- Closes a servo's gear room and carries its ears. Datum: centre of the case's underside, x toward the output.
- Frame below z 21.2, outline 38.5 x 18.5. Its guide lips stand up inside the cover to z 22.8, outer faces at y ±8.3 and x 18.3.
- Ears: underside z 24.5; 5.2 holes on 48 x 10 centres, 3.9 mouths outward.
- Output wheel: x 9.7, 16.2 across, top z 27.3. Its 30° lug, at +x in neutral, radius 6.4 to z 28.5, 4.75 to z 30.7, must stop at ±98° under 0.52 N m.
- Third gear: x -1.3, 14.85 across, top z 30.7, dished 1.2 deep to radius 5.2.
- Second gear: x -10.3, 15.3 across to z 22.7, 8.6 to z 27.3, 4.7 to z 30.7.
- Their 1.5 pins end at z 31.1 and 31.7.
- Output bush: 8.0 across, 6.0 bore, z 31.1 to 33.3, 100 N sideways. The output shaft, 5.96 across, passes up through it. Horn above z 34.5.
- 1.6 screws at (±17.6, ±7.3): motor-end heads at z 26.8; others from below to z 24.8.
- 200,000 a year.

The output wheel leaves 1.15 mm a side within the 18.5 mm width. I make the side walls 0.9 mm, which keeps 0.2 mm of running clearance after draft. Walls that thin, with ears and a loaded bush, call for glass-filled nylon, so it is PA6-GF30, moulded and parted under the ears. The mounting forks lie in the line of draw and need no slides.

The outside steps up over each gear, so the roof stays near 1 mm thick. A pad on the step over the third gear gives the pin sockets their floor. The sockets are blind, 1.52 mm wide with coned mouths, and leave 0.1 mm above each pin. The centre socket's boss reaches down into the third gear's dish for a longer hold.

The bush presses into eight ribs at 7.92 mm. Two 20° shoulders inside the boss meet the lug. Each ear is 2 mm thick with a 1.2 mm wide rib along its middle.

The model, in FreeCAD:

```python
"""Gear cover."""

import math
import FreeCAD as App
import Part
from FreeCAD import Vector

CASE_L, CASE_W, CASE_H = 38.5, 18.5, 34.5
CORNER_R = 0.8
WALL = 1.0
DRAFT = 1.0
FINE_DRAFT = 0.5
UPPER_SEAM = 21.2
SCREW_X, SCREW_Y = 17.6, 7.3
SCREW_PILOT = 1.3
SCREW_CLEAR = 1.9
LEAD_IN = 0.3
OUTPUT_X, CENTRE_X, END_X = 9.7, -1.3, -10.3
DECK_UNDER = 18.1
POST_R = 1.8
PIN_BOSS_TOP = 19.9
TAB_SPAN, TAB_UNDER, TAB_TOP, TAB_CORNER_R = 54.8, 24.5, 26.5, 0.8
MOUNT_X, MOUNT_Y, MOUNT_D, MOUNT_MOUTH = 48.0, 10.0, 5.2, 3.9  # standard servo pattern, 48 x 10, for rubber grommets
RIB_W, RIB_TIP = 1.2, 0.2
MAIN_DECK, SEAT_Z, SEAT_R = 27.3, 26.8, 1.9
ROUND_DECK_R, ROUND_DECK_Z = 10.3, 29.9
STEP_R, STEP_Z, STEP_EDGE = 6.3, 29.4, 0.5
PLATEAU_R, PLATEAU_Z, PLATEAU_EDGE, NOSE_R = 8.9, 32.0, 0.3, 3.4
PAD_L, PAD_W, PAD_Z, TONGUE_R = 8.8, 14.6, 32.5, 1.8
RECESS_L, RECESS_W, RECESS_DEPTH = 8.0, 13.8, 0.15
DIMPLE_X, DIMPLE_D, DIMPLE_DEPTH, PIP_D, PIP_H = -7.9, 2.0, 0.4, 0.9, 0.25
BOSS_R, BOSS_EDGE, SHAFT_HOLE = 5.9, 0.8, 6.2
COVER_WALL, ROUND_ROOM_R, BOSS_ROOM_R, NOSE_ROOM_R = 0.9, 8.9, 5.0, 2.55
STOP_R0, STOP_R1, STOP_FOOT_R, STOP_ANGLE, STOP_UNDER = 4.2, 5.5, 6.6, 20.0, 27.7
CENTRE_BOSS_R, END_BOSS_R, COVER_PILOT_TOP = 1.8, 1.5, 25.5
END_PLAY, WHEEL_GAP = 0.1, 0.4  # at each thrust face, and between wheels that pass over each other
CENTRE_PIN_Z = DECK_UNDER
CENTRE_PIN_L = 13.0
END_PIN_Z = 22.7
END_PIN_L = 9.0
PIN_SOCKET_D = 1.52
FIRST_FACE, SECOND_FACE, THIRD_FACE, OUTPUT_FACE = 1.0, 1.3, 3.0, 4.2
FIRST_Z = PIN_BOSS_TOP + END_PLAY
SECOND_Z = FIRST_Z + FIRST_FACE + WHEEL_GAP
OUTPUT_Z = SECOND_Z + SECOND_FACE + WHEEL_GAP
THIRD_WHEEL_Z = OUTPUT_Z + OUTPUT_FACE + WHEEL_GAP
TRAIN_TOP = THIRD_WHEEL_Z + THIRD_FACE
DISH_DEPTH = 1.2
LUG_ANGLE = 30.0
TRAVEL, OVERTRAVEL = 90.0, 8.0  # commanded each way from neutral, and from there on to the stop
BUSH_BORE = 6.0
BUSH_D = 8.0
BUSH_L = 2.2
UPPER_BUSH_Z = 31.1
BUSH_GRIP, SEAT_RIBS, SEAT_RIB_ANGLE, SEAT_RELIEF = 0.08, 8, 15.0, 0.1  # the bush is pressed on ribs, and held between the seat's shoulder above and the output gear's collar below
LABEL_R = 0.9
UP = Vector(0, 0, 1)
CORNERS = [(sx, sy) for sx in (-1, 1) for sy in (-1, 1)]
MOTOR_END = [(-SCREW_X, y) for y in (-SCREW_Y, SCREW_Y)]
OUTPUT_END = [(SCREW_X, y) for y in (-SCREW_Y, SCREW_Y)]


def lean(height, angle):
    """How far a drafted wall leans over its height."""
    return height * math.tan(math.radians(angle))


def block(l, w, z, top, x=0.0, y=0.0):
    """A box centred on x and y, from z to its top."""
    return Part.makeBox(l, w, top - z, Vector(x - l / 2, y - w / 2, z))


def arc(x, y, r, start, end, z):
    """A level arc about x, y between two angles."""
    angles = [math.radians(a) for a in (start, (start + end) / 2, end)]
    return Part.Arc(*[Vector(x + r * math.cos(a), y + r * math.sin(a), z) for a in angles])


def rectangle(l, w, r, z, x=0.0, y=0.0):
    """A level rectangle, its corners rounded unless r is 0."""
    if r == 0:
        points = [Vector(x + sx * l / 2, y + sy * w / 2, z) for sx, sy in ((1, 1), (-1, 1), (-1, -1), (1, -1))]
        return Part.makePolygon(points + points[:1])
    corners = [arc(x + sx * (l / 2 - r), y + sy * (w / 2 - r), r, a, a + 90, z)
               for sx, sy, a in ((1, 1, 0), (-1, 1, 90), (-1, -1, 180), (1, -1, 270))]
    edges = []
    for corner, following in zip(corners, corners[1:] + corners[:1]):
        edges += [corner.toShape(), Part.LineSegment(corner.EndPoint, following.StartPoint).toShape()]
    return Part.Wire(edges)


def drafted(l, w, r, z, height, angle, x=0.0, y=0.0):
    """A rectangle extruded up or down, its sides leaning in by the angle."""
    inset = lean(abs(height), angle)
    end_r = r - inset if r else 0
    return Part.makeLoft([rectangle(l, w, r, z, x, y),
                          rectangle(l - 2 * inset, w - 2 * inset, end_r, z + height, x, y)], True, True)


def bore(x, y, z, d, depth, lead_in, taper=0.0, flare=0.6):
    """A flat-bottomed hole that is entered from below, with a lead-in; it narrows by the taper."""
    points = [(0, 0), (0, depth), (d / 2 - lean(depth, taper), depth), (d / 2, lead_in), (d / 2 + flare * lead_in, 0), (0, 0)]
    profile = Part.Face(Part.makePolygon([Vector(r, 0, h) for r, h in points]))
    return profile.revolve(Vector(0, 0, 0), UP, 360).translated(Vector(x, y, z))


def corner_pieces(r, z, height, angle=0.0):
    """Four corner pieces: round about each case screw, and open to the outside; they widen by the angle."""
    reach = 8.0
    return [drafted(reach, reach, r, z, height, -angle, sx * (SCREW_X - r + reach / 2), sy * (SCREW_Y - r + reach / 2))
            for sx, sy in CORNERS]


def keyhole_outline(r, nose_r, z, inset=0.0):
    """A round about the centre pin with a nose over the end pin."""
    r, nose_r, fillet_r = r - inset, nose_r - inset, 0.4 + inset
    fillet_y = nose_r + fillet_r
    reach = math.sqrt((r + fillet_r) ** 2 - fillet_y ** 2)
    fillet_x = CENTRE_X - reach
    a = math.degrees(math.atan2(fillet_y, reach))
    curves = [
        arc(CENTRE_X, 0, r, a - 180, 180 - a, z),
        arc(fillet_x, fillet_y, fillet_r, -a, -90, z),
        Part.LineSegment(Vector(fillet_x, nose_r, z), Vector(END_X, nose_r, z)),
        arc(END_X, 0, nose_r, 90, 270, z),
        Part.LineSegment(Vector(END_X, -nose_r, z), Vector(fillet_x, -nose_r, z)),
        arc(fillet_x, -fillet_y, fillet_r, 90, a, z),
    ]
    return Part.Wire([c.toShape() for c in curves])


def sector(r0, r1, start, end, z, top):
    """A piece of a ring about the output shaft."""
    base = Vector(OUTPUT_X, 0, z)
    wedge = Part.makeCylinder(r1, top - z, base, UP, end - start).rotated(base, UP, start)
    return wedge.cut(Part.makeCylinder(r0, top - z, base))


def reliefs(r0, r1, z, top):
    """The grooves between the ribs of a bush's seat."""
    pitch = 360 / SEAT_RIBS
    return [sector(r0, r1, k * pitch + SEAT_RIB_ANGLE / 2, (k + 1) * pitch - SEAT_RIB_ANGLE / 2, z, top)
            for k in range(SEAT_RIBS)]


def drafted_cone(x, r, z, top):
    """A round that leans in from z to its top."""
    return Part.makeCone(r, r - lean(top - z, DRAFT), top - z, Vector(x, 0, z))


def round_top(shape, top, r):
    """The shape with the edges of its top face rounded."""
    return shape.makeFillet(r, [e for e in shape.Edges if e.CenterOfMass.z > top - 0.01])


ceiling = PLATEAU_Z - WALL

# Tabs, main deck and round deck, all within one drafted outline
outline = drafted(TAB_SPAN, CASE_W, TAB_CORNER_R, TAB_UNDER, ROUND_DECK_Z - TAB_UNDER, DRAFT)
main_deck = Part.makeBox(OUTPUT_X + CASE_L / 2, 2 * CASE_W, MAIN_DECK - SEAT_Z, Vector(-CASE_L / 2, -CASE_W, SEAT_Z))
main_deck = main_deck.cut(corner_pieces(SEAT_R, SEAT_Z, MAIN_DECK - SEAT_Z))
decks = drafted_cone(OUTPUT_X, ROUND_DECK_R, TAB_TOP, ROUND_DECK_Z)
decks = decks.fuse([block(CASE_L, 2 * CASE_W, TAB_TOP, SEAT_Z), main_deck]).removeSplitter()
decks = decks.common(drafted(CASE_L, 2 * CASE_W, 0, TAB_TOP, ROUND_DECK_Z - TAB_TOP, DRAFT))
decks = decks.fuse(block(2 * TAB_SPAN, 2 * CASE_W, TAB_UNDER, TAB_TOP)).removeSplitter()
cover = outline.common(decks)
cover = cover.fuse(drafted(CASE_L, CASE_W, CORNER_R, TAB_UNDER, UPPER_SEAM - TAB_UNDER, FINE_DRAFT)).removeSplitter()

# Open mounting holes, and a rib along each tab
holes = []
for y in (-MOUNT_Y / 2, MOUNT_Y / 2):
    hole = Part.makeCylinder(MOUNT_D / 2, TAB_TOP - TAB_UNDER, Vector(MOUNT_X / 2, y, TAB_UNDER))
    hole = hole.fuse(block(TAB_SPAN - MOUNT_X, MOUNT_MOUTH, TAB_UNDER, TAB_TOP, TAB_SPAN / 2, y)).removeSplitter()
    holes += [hole, hole.mirror(Vector(0, 0, 0), Vector(1, 0, 0))]
cover = cover.cut(holes)
root, tip = CASE_L / 2 - 0.1, TAB_SPAN / 2 - lean(TAB_TOP - TAB_UNDER, DRAFT)
points = [(root, TAB_TOP), (tip, TAB_TOP), (tip, TAB_TOP + RIB_TIP), (root + 0.1, MAIN_DECK), (root, MAIN_DECK), (root, TAB_TOP)]
rib = Part.Face(Part.makePolygon([Vector(x, -RIB_W / 2, z) for x, z in points])).extrude(Vector(0, RIB_W, 0))
cover = cover.fuse([rib, rib.mirror(Vector(0, 0, 0), Vector(1, 0, 0))]).removeSplitter()

# Step over the second gear, plateau over the third, boss round the output
step = round_top(drafted_cone(END_X, STEP_R, MAIN_DECK, STEP_Z), STEP_Z, STEP_EDGE)
plateau = Part.makeLoft([keyhole_outline(PLATEAU_R, NOSE_R, MAIN_DECK),
                         keyhole_outline(PLATEAU_R, NOSE_R, PLATEAU_Z, lean(PLATEAU_Z - MAIN_DECK, DRAFT))], True, True)
plateau = round_top(plateau, PLATEAU_Z, PLATEAU_EDGE)
boss = round_top(drafted_cone(OUTPUT_X, BOSS_R, ROUND_DECK_Z, CASE_H), CASE_H, BOSS_EDGE)
for part in (step, plateau, boss):
    cover = cover.fuse(part).removeSplitter()

# Label pad with its recess and tongue; it also gives the pin sockets their floor
pad = Part.Face(rectangle(PAD_L, PAD_W, 0.3, PLATEAU_Z, CENTRE_X)).extrude(Vector(0, 0, PAD_Z - PLATEAU_Z))
pad = pad.fuse([
    block(CENTRE_X - END_X, 2 * TONGUE_R, PLATEAU_Z, PAD_Z, (CENTRE_X + END_X) / 2),
    Part.makeCylinder(TONGUE_R, PAD_Z - PLATEAU_Z, Vector(END_X, 0, PLATEAU_Z)),
]).removeSplitter()
cover = cover.fuse(pad).removeSplitter()
recess = Part.Face(rectangle(RECESS_L, RECESS_W, LABEL_R, PAD_Z - RECESS_DEPTH, CENTRE_X)).extrude(Vector(0, 0, RECESS_DEPTH))
dimple_floor = Vector(DIMPLE_X, 0, PAD_Z - DIMPLE_DEPTH)
dimple = Part.makeCone(DIMPLE_D / 2 - 0.2, DIMPLE_D / 2, DIMPLE_DEPTH, dimple_floor)
cover = cover.cut([recess, dimple])
cover = cover.fuse(Part.makeCylinder(PIP_D / 2, PIP_H, dimple_floor))

# The room for the gears follows the outside, one wall in
low, high = lean(UPPER_SEAM - MAIN_DECK, FINE_DRAFT), lean(ceiling - MAIN_DECK, FINE_DRAFT)
room = Part.makeLoft([keyhole_outline(PLATEAU_R - WALL, NOSE_ROOM_R, UPPER_SEAM, low),
                      keyhole_outline(PLATEAU_R - WALL, NOSE_ROOM_R, ceiling, high)], True, True)
rounds = []
# each round has its seam on the side where it runs into the keyhole
for x, r, top, seam in ((END_X, STEP_R - WALL, STEP_Z - WALL, 0),
                        (OUTPUT_X, ROUND_ROOM_R, ROUND_DECK_Z - WALL, 180),
                        (OUTPUT_X, BOSS_ROOM_R, ceiling, 180)):
    base = Vector(x, 0, UPPER_SEAM)
    cone = Part.makeCone(r - low, r - lean(top - MAIN_DECK, FINE_DRAFT), top - UPPER_SEAM, base)
    rounds.append(cone.rotated(base, UP, seam))
room = room.fuse(rounds + [block(CASE_L, CASE_W, UPPER_SEAM, MAIN_DECK - WALL)]).removeSplitter()
# its walls, and a post at each corner
inside = drafted(CASE_L - 2 * COVER_WALL, CASE_W - 2 * COVER_WALL, 0, UPPER_SEAM, ceiling - UPPER_SEAM, FINE_DRAFT)
inside = inside.cut(corner_pieces(POST_R, UPPER_SEAM, ceiling - UPPER_SEAM, FINE_DRAFT))
cover = cover.cut(room.common(inside)).removeSplitter()

# Two stops for the lug on the output wheel
stop = TRAVEL + OVERTRAVEL + LUG_ANGLE / 2
for start in (stop, -stop - STOP_ANGLE):
    for r, top in ((STOP_R1, ceiling), (STOP_FOOT_R, ROUND_DECK_Z - WALL)):
        cover = cover.fuse(sector(STOP_R0, r, start, start + STOP_ANGLE, STOP_UNDER, top)).removeSplitter()

# Ribbed bush seat, shaft hole and pin sockets
seat_top = UPPER_BUSH_Z + BUSH_L
seat = bore(OUTPUT_X, 0, ceiling, BUSH_D - BUSH_GRIP, seat_top - ceiling, 0.2)
seat = seat.rotated(Vector(OUTPUT_X, 0, 0), UP, 180 / SEAT_RIBS)  # the seam lies in a groove
cover = cover.cut(seat)
cover = cover.cut(reliefs(BUSH_BORE / 2, BUSH_D / 2 + SEAT_RELIEF, ceiling, seat_top))
cover = cover.cut(Part.makeCylinder(SHAFT_HOLE / 2, CASE_H - ceiling, Vector(OUTPUT_X, 0, ceiling)))
for x, r, under, tip in ((CENTRE_X, CENTRE_BOSS_R, TRAIN_TOP - DISH_DEPTH + END_PLAY, CENTRE_PIN_Z + CENTRE_PIN_L),
                         (END_X, END_BOSS_R, TRAIN_TOP + END_PLAY, END_PIN_Z + END_PIN_L)):
    cover = cover.fuse(Part.makeCylinder(r, ceiling - under, Vector(x, 0, under)))
    cover = cover.cut(bore(x, 0, under, PIN_SOCKET_D, tip + END_PLAY - under, LEAD_IN, flare=1))

# The top screws pass through; the bottom screws cut their thread here
cover = cover.cut([bore(x, y, UPPER_SEAM, SCREW_CLEAR, SEAT_Z - UPPER_SEAM, 0.1, FINE_DRAFT) for x, y in MOTOR_END])
cover = cover.cut([bore(x, y, UPPER_SEAM, SCREW_PILOT + 0.1, COVER_PILOT_TOP - UPPER_SEAM, LEAD_IN, FINE_DRAFT)
                   for x, y in OUTPUT_END])

result = cover.removeSplitter()
Part.show(result)
```
